- Foot for a satellite antenna's post at the edge of a rover's deck.
- Datum: the post's axis.
- The post stands on a round foot, 28 mm across, with an M6 thread up its middle, 16 mm deep.
- Below is a flat deck sheet, 3 mm thick. It lies on a rail whose slot runs along the car, 4 mm outboard of the axis, and takes M6 nuts anywhere. The sheet's edge is 18 mm outboard.
- The post must come off together with its foot, from above.
- Antenna and post weigh 0.5 kg, centred about 120 mm up. Bumps triple this, in any direction.
- Rain, sun, and sleeves that catch on corners.
- 20 a year.

The post has only a central thread, and the rail's slot passes almost straight beneath it. So the post is screwed to a small plate from below, and the plate is screwed to the rail on both sides of the post.

A bump gives 0.5 x 3 x 9.81 x 0.12 = 1.8 N m, which is little. The screw head sets the thickness instead. It must lie flush, and its countersink is 3.6 mm deep, so a 6 mm plate keeps 2.4 mm under it. An M6 x 20 screw then reaches 14 mm into the post.

The plate is 108 x 32 mm, laser-cut from 6061-T6. Its two rail holes lie 40 mm to each side, where a key passes the post's foot, and 4 mm off the middle to meet the slot. At 32 mm width it ends 2 mm inside the deck's edge. The corners are rounded to 4 mm, and the plate is tumbled before coating, so no sharp edge is left.

The part in CadQuery (millimetres):

```python
"""Antenna base."""

import cadquery as cq

DECK_W = 740
RAIL = 40  # 40 series profile, slot 8
SIDE_Y = (DECK_W - RAIL) / 2
CLEAR = {3: 3.4, 4: 4.5, 5: 5.5, 6: 6.6, 8: 9, 10: 11}  # clearance holes, ISO 273
CONE_SINK = {6: 13.8, 8: 18.2}
GNSS_AT, GNSS_BASE, GNSS_SCREW = (18, -SIDE_Y + 4), (108, 32, 6), 40

GNSS_SCREWS = [(GNSS_AT[0] + a, -SIDE_Y) for a in (GNSS_SCREW, -GNSS_SCREW)]

l, w, t = GNSS_BASE
base = (
    cq.Workplane("XY")
    .box(l, w, t)
    .edges("|Z")
    .fillet(4)
    .faces(">Z")
    .workplane(origin=(0, 0, 0))
    .pushPoints([(x - GNSS_AT[0], y - GNSS_AT[1]) for x, y in GNSS_SCREWS])
    .hole(CLEAR[6])
    .faces("<Z")
    .workplane(origin=(0, 0, 0))
    .cskHole(CLEAR[6], CONE_SINK[6], 90)
)

result = base
```
